A laser scanner sits in a hood on the robot's tower, out in the rain. The hood is open on top; please close it. 100 a year.

Datum: the hood's top rim, and the centre of its round front.

- Seen from above, the hood is a half circle of 72.7 mm outside radius with straight sides running 60 mm back. Its wall is 3 mm.
- Behind the hood a bracket fills the space from 60 to 86 mm back, up to 0.3 mm below the rim.
- Behind that stands the tower's back plate, front face 86 mm back, 145 mm wide, rising 23 mm above the rim. The cap must close against it.
- The scanner's round top, 94 mm across and centred 1 mm back, rises 14 mm above the rim. Hood and cap come off it together, straight forward. It is sealed to IP67, for the hood has an open slot for its beam, and rain gets in there.

The only loads are rain and hands.

The scanner stands 14 mm above the rim while the cap is pulled forward, so the cap can't have a rear wall. I make it a hollow lid, open behind, and let the tower's back plate close it with a gap of 0.3 mm. That gap isn't rainproof: the roof's rear edge is rounded like the others and ends level with the plate's top, so some rain off the roof runs in. The sealed scanner stands it, as it stands the rain from the slot.

The lid is 28 mm high with a 5 mm top and 3 mm sides. That leaves 23 mm inside: 9 mm over the scanner, and level with the back plate's top edge.

A lip 1.8 mm thick reaches 4 mm down into the hood with 0.2 mm of play. It centres the cap while it is bonded on, and stops short of the bracket, so it too is open behind.

At 100 a year I sinter it from PA12. A mould isn't worth its price here, and lip, ledge and hollow come in one piece. It is painted. A raised band, 10 mm high and 2 mm proud, runs round the sides.

The model, in build123d:

```python
"""Scanner cap. The hood's top rim lies at z = 815, the centre of its round front at x = 455, y = 0; x runs forward."""

from build123d import *

CUT = Mode.SUBTRACT
TOWER_HALF = 73
TOWER_BACK_X = 364
TOWER_BACK_T = 5
HOOD_X = 395
HOOD_CENTRE = 455
HOOD_WALL = 3
CAP_Z = 815
TOWER_Z = 843


def at_x(x):
    """A plane across x that is drawn in (y, z) and looks toward +x."""
    return Plane.YZ.offset(x)


def at_z(z):
    return Plane.XY.offset(z)


def hood_plan(z, t=0, back=HOOD_X):
    """The hood seen from above, t inside its skin."""
    half = TOWER_HALF - 0.3 - t
    with BuildSketch(at_z(z)) as plan:
        with BuildLine():
            ThreePointArc((HOOD_CENTRE, -half), (HOOD_CENTRE + half, 0), (HOOD_CENTRE, half))
            Polyline((HOOD_CENTRE, half), (back, half), (back, -half), (HOOD_CENTRE, -half))
        make_face()
    return plan.sketch


def hood_band(z0, z1, start):
    with BuildPart() as band:
        extrude(hood_plan(z0, -2, TOWER_BACK_X), z1 - z0)
        fillet(band.edges().filter_by(Axis.Z, reverse=True), 1.5)
        split(bisect_by=at_x(start), keep=Keep.TOP)
    return band.part


def hood_lip(z0, z1, root):
    """A lip that locates the cap in the hood."""
    with BuildPart() as lip:
        extrude(hood_plan(z0, HOOD_WALL + 0.2, HOOD_X + 1), z1 - z0)
        extrude(hood_plan(root, 1, HOOD_X + 1), 2)
        extrude(hood_plan(z0, HOOD_WALL + 2), z1 - z0, mode=CUT)
    return lip.part


back = TOWER_BACK_X + TOWER_BACK_T + 0.3
with BuildPart() as cap:
    extrude(hood_plan(CAP_Z, 0, back), TOWER_Z - CAP_Z)
    fillet(cap.edges().group_by(Axis.Z)[-1], 5)
    add(hood_band(CAP_Z + 5, CAP_Z + 15, back))
    extrude(hood_plan(CAP_Z, HOOD_WALL, back), TOWER_Z - CAP_Z - 5, mode=CUT)  # open behind, to slide off the scanner
    add(hood_lip(CAP_Z - 4, CAP_Z + 2, CAP_Z))

result = cap.part
```
